A shower valve's body has two pockets for non-return valves, and each needs a cover that also carries an isolating screw. That makes 6,000 covers a year.

Datum: the cover's seat on the body, outward positive.
- Body: thread M22 × 1 from −9 to −4; gland Ø23.2, 4 deep, for an O-ring 19.5 × 2; recess Ø27 round the cover, its rim at +6, which nothing may pass. A 17 mm socket fits in.
- Non-return valve: plastic cage ends at −19 and must not be clamped. Its Ø6 stem ends at −18 when shut, −15 when open.
- Isolating screw: Ø6.9 shaft with an O-ring 4.5 × 1.5 in a Ø4.6 groove; a shoulder Ø8.8, 9 mm above the tip, must land on the cover as the tip reaches −18; M10 × 1 thread above. It backs out 3.5 mm, its top then at +4.1, where a DIN 7993 B10 snap ring holds it.

Water at 10 bar and 60 °C pushes outward with 423 N.

Everything here is round except the drive, so I turn the cover from CW617N bar and mill a 17 mm hexagon. The flange is Ø26 × 2 and the hexagon 3.5 high, which ends at +5.5, below the recess's rim.

The nose, Ø14, stops at −18.7. That leaves 0.3 mm to the cage, so the flange seats on brass and the plastic is never clamped. The body's O-ring sits in a Ø20 groove, 2.65 wide, between thread and flange; it is squeezed from 2 to 1.6 mm.

For the isolating screw there is a Ø7 bore, which squeezes its ring by 20 %, with a conical lead-in. A floor at −9 catches the shoulder just as the tip shuts the valve. The M10 × 1 thread lies above, on the dry side. A Ø10.8 groove near the top holds the snap ring and leaves 3.1 mm of wall to the hexagon's flats.

CAD program (FreeCAD, mm):

```python
"""Valve cover."""

import math

import FreeCAD as App
import Part
from FreeCAD import Vector

CHECK_L = 18
CHECK_Z = 27
CAP_THREAD = 22
CAP_Z = 64
GLAND_D = 23.2
GLAND_GROOVE = 20
GLAND_L = 4
GROOVE_W = 2.65
SLIP = 0.1
CAP_D, CAP_T, CAP_AF, CAP_HEX_L, CAP_THREAD_L, CAP_NOSE_D = 26, 2, 17, 3.5, 9.5, 14
CAGE_PLAY = 0.3  # the cover seats on its flange, clear of the cage
CAP_NOSE_L = CAP_Z - CHECK_Z - CHECK_L - CAGE_PLAY
CAP_BORE = 7
CAP_LEAD_IN = 1
CAP_TAP_Z = -7.5
CAP_FLOOR = -9
SNAP_GROOVE = 10.8
SNAP_GROOVE_W = 0.9
SNAP_TOP = 4.5
ISOLATOR_THREAD = 10
ISOLATOR_PITCH = 1
THREAD_CHAMFER = 0.6

# flange and hexagon
hex_r = CAP_AF / 2 / math.cos(math.pi / 6)
corners = [
    Vector(hex_r * math.cos(i * math.pi / 3), hex_r * math.sin(i * math.pi / 3), CAP_T)
    for i in range(6)
]
hexagon = Part.Face(Part.makePolygon(corners + corners[:1])).extrude(Vector(0, 0, CAP_HEX_L))
flange = Part.makeCylinder(CAP_D / 2, CAP_T)

# under the flange: the land that fills a gland, and the groove for its O-ring
land = Part.makeCylinder(
    (GLAND_D - SLIP) / 2, GLAND_L - GROOVE_W, Vector(0, 0, GROOVE_W - GLAND_L)
)
groove = Part.makeCylinder(GLAND_GROOVE / 2, GROOVE_W, Vector(0, 0, -GLAND_L))

# thread and nose
thread = Part.makeCylinder(
    CAP_THREAD / 2,
    CAP_THREAD_L - GLAND_L - THREAD_CHAMFER,
    Vector(0, 0, THREAD_CHAMFER - CAP_THREAD_L),
)
thread_end = Part.makeCone(
    CAP_THREAD / 2 - THREAD_CHAMFER,
    CAP_THREAD / 2,
    THREAD_CHAMFER,
    Vector(0, 0, -CAP_THREAD_L),
)
nose = Part.makeCylinder(CAP_NOSE_D / 2, CAP_NOSE_L - CAP_THREAD_L, Vector(0, 0, -CAP_NOSE_L))

cap = flange.multiFuse([hexagon, land, groove, thread, thread_end, nose])

# for the isolating screw: bore for its O-ring, floor that stops it, thread, and groove for the snap ring
profile = [
    (0, -CAP_NOSE_L),
    (CAP_BORE / 2, -CAP_NOSE_L),
    (CAP_BORE / 2, CAP_FLOOR - CAP_LEAD_IN),
    ((CAP_BORE + CAP_LEAD_IN) / 2, CAP_FLOOR),
    ((ISOLATOR_THREAD - ISOLATOR_PITCH) / 2, CAP_FLOOR),
    ((ISOLATOR_THREAD - ISOLATOR_PITCH) / 2, CAP_TAP_Z),
    (ISOLATOR_THREAD / 2, CAP_TAP_Z),
    (ISOLATOR_THREAD / 2, SNAP_TOP - SNAP_GROOVE_W),
    (SNAP_GROOVE / 2, SNAP_TOP - SNAP_GROOVE_W),
    (SNAP_GROOVE / 2, SNAP_TOP),
    (ISOLATOR_THREAD / 2, SNAP_TOP),
    (ISOLATOR_THREAD / 2, CAP_T + CAP_HEX_L),
    (0, CAP_T + CAP_HEX_L),
    (0, -CAP_NOSE_L),
]
bore = Part.Face(Part.makePolygon([Vector(r, 0, z) for r, z in profile])).revolve(
    Vector(0, 0, 0), Vector(0, 0, 1), 360
)

result = cap.cut(bore).removeSplitter()
Part.show(result)
```
